An omni wheel has two rows of rollers, each row a riveted stack 6 mm thick, and this part keeps the rows' middles 12 mm apart. It sits on an 11.8 mm spigot, and three M3 screws on a 21 mm circle pass through both rows and clamp them; the rollers reach inward to 17 mm from the wheel's axis and stand 3.5 mm out of each row's faces. At stall 4 N·m has to cross to the outer row, and 900 are needed a year, for indoor use.

The rows leave a gap of 12 − 6 = 6 mm, so that is the thickness. Both faces are turned, because they decide whether the two rows run parallel.

The outside is 28 mm. That stays 3 mm clear of the rollers and leaves 1.8 mm of metal outside the screw holes. The 12 mm bore slides over the spigot.

Torque crosses by friction. At the screws' 10.5 mm radius, 4 N·m is 380 N. With a friction of 0.2 the three screws must clamp with 1,900 N, about 630 N each, which an M3 gives easily. Aluminium 6061 takes that pressure and keeps the wheel light.

There are six 3.4 mm holes instead of three, so the fitter can drop the spacer on in any of six positions.

The model, in OpenSCAD:

```openscad
// Row spacer.

$fn = 96;

EDGE = 0.3;  // edge break and lead-in
WHEEL_BORE_D = 12;
WHEEL_HOLES = 6;
WHEEL_HOLE_D = 3.4;  // M3 clearance
WHEEL_HOLE_CIRCLE_D = 21;
SPACER_D = 28;
SPACER_T = 6;
eps = 0.01;

// Ring with all four edges broken.
module sleeve(bore, outside, length, z = 0, edge = EDGE) {
    top = z + length;
    rotate_extrude()
        polygon([
            [bore / 2 + edge, z],
            [outside / 2 - edge, z],
            [outside / 2, z + edge],
            [outside / 2, top - edge],
            [outside / 2 - edge, top],
            [bore / 2 + edge, top],
            [bore / 2, top - edge],
            [bore / 2, z + edge]
        ]);
}

module spacer() {
    difference() {
        sleeve(WHEEL_BORE_D, SPACER_D, SPACER_T);
        for (i = [0 : WHEEL_HOLES - 1])
            rotate([0, 0, i * 360 / WHEEL_HOLES])
                translate([WHEEL_HOLE_CIRCLE_D / 2, 0, -eps])
                    cylinder(d = WHEEL_HOLE_D, h = SPACER_T + 2 * eps);
    }
}

spacer();
```
